- Tells slotted optical switches where a carriage stands on its beam. One carriage moves across, the other lifts.
- Datum: carriage middle along the travel, and the beam's back for depth.
- Carriage: side face 35 mm from the middle line, two M3 threads at 0 along, 25 and 33 mm deep.
- Switches: slot 5 mm wide, centred 41.5 mm from the middle line, floor 5 mm deep and open end 12 mm deep. The inner prong is 4 mm thick.
- Signal, by where the switch stands from the carriage, + to the right as one faces the flag with the beam's back up: dark from −12 to +12 mm, light to +22.5 mm, then dark again to at least +23.5 mm.
- Mustn't touch a switch. Damp. 600 a year.

A straight strip on the carriage's side would run into the inner prong, which starts 35 mm out. The flag therefore has a 45° joggle that carries it 6 mm outward to the slot's centre. At 1 mm thick it keeps 2 mm to each prong.

Its upper edge is 6.5 mm deep, 1.5 mm short of the slot's floor, and it overlaps the prongs by 5.5 mm.

The signal is cut into the outline. A 24 mm blade gives the first dark stretch. A 10.5 mm notch, open at the top and down to 11.5 mm depth, gives the light. A 4.5 mm tooth gives the last dark stretch, with 3.5 mm more than asked. One switch can thus mark three places, by the edges at −12, +12 and +22.5 mm. The controller must follow them in order, since the switch reads the same on the blade as on the tooth.

304 sheet is laser cut and folded, and stays clean without paint that would thicken the edges. Two 3.4 mm holes, one above the other, keep it from turning.

CAD program (OpenSCAD, mm):

```openscad
// Side flag.

$fn = 96;

CLEAR_3 = 3.4;
CAR_W = 70;
FLAG_SCREWS = [-25, -33];
PRONG_H = 12;
SWITCH_Y = -41.5;  // the middle of the switches' slot
FLAG_T = 1;
VANE_HALF = 12;
VANE_LOW = -37;
VANE_JOG = -20;
VANE_TOP = -6.5;
// beyond the blade: the notch's length and its bottom, then the tooth's length
VANE_WINDOW = 10.5;
VANE_WINDOW_Z = -11.5;
VANE_TOOTH = 4.5;
CORNER_R = 1.5;
eps = 0.01;

t = FLAG_T;
side = -CAR_W / 2;
length = 2 * VANE_HALF + VANE_WINDOW + VANE_TOOTH;

function heading(a, b) = atan2(b[1] - a[1], b[0] - a[0]);
function normal(angle) = [-sin(angle), cos(angle)];

// One bend at p, from heading a to heading b, shifted to the left of the middle line.
function bend(p, a, b, r, shift) =
    let (s = sign(b - a),
         centre = p + s * r / cos((b - a) / 2) * normal((a + b) / 2),
         steps = ceil($fn * abs(b - a) / 360))
    [for (i = [0:steps]) centre + (shift - s * r) * normal(a + (b - a) * i / steps)];

// One face of the sheet, shifted to the left of the middle line.
function face(points, r, shift) =
    let (n = len(points),
         h = [for (k = [0:n - 2]) heading(points[k], points[k + 1])])
    concat(
        [points[0] + shift * normal(h[0])],
        [for (k = [1:n - 2]) each bend(points[k], h[k - 1], h[k], r, shift)],
        [points[n - 1] + shift * normal(h[n - 2])]
    );

// The section of a sheet that is folded along these points of its middle line, with one inside radius.
module bent(points, thick, radius) {
    left = face(points, radius + thick / 2, thick / 2);
    right = face(points, radius + thick / 2, -thick / 2);
    polygon(concat(right, [for (i = [len(left) - 1:-1:0]) left[i]]));
}

// What a rounded lower left corner at the origin loses, through the sheet.
module corner_cut(r) {
    rotate([90, 0, 0])
        linear_extrude(2 * t, center = true)
            difference() {
                translate([-eps, -eps]) square(r + eps);
                translate([r, r]) circle(r);
            }
}

difference() {
    translate([-VANE_HALF, 0, 0])
        rotate([90, 0, 90])
            linear_extrude(length)
                bent([
                    [side - t / 2, VANE_LOW],
                    [side - t / 2, VANE_JOG],
                    [SWITCH_Y, VANE_JOG + side - t / 2 - SWITCH_Y],
                    [SWITCH_Y, VANE_TOP]
                ], t, t);

    // lower corners
    translate([-VANE_HALF, side - t / 2, VANE_LOW])
        corner_cut(CORNER_R);
    translate([length - VANE_HALF, side - t / 2, VANE_LOW])
        mirror([1, 0, 0]) corner_cut(CORNER_R);

    // window
    translate([VANE_HALF, SWITCH_Y - t, VANE_WINDOW_Z])
        cube([VANE_WINDOW, 2 * t, PRONG_H]);

    // screw holes
    for (z = FLAG_SCREWS)
        translate([0, side - t / 2, z])
            rotate([90, 0, 0])
                cylinder(h = 2 * t, d = CLEAR_3, center = true);
}
```
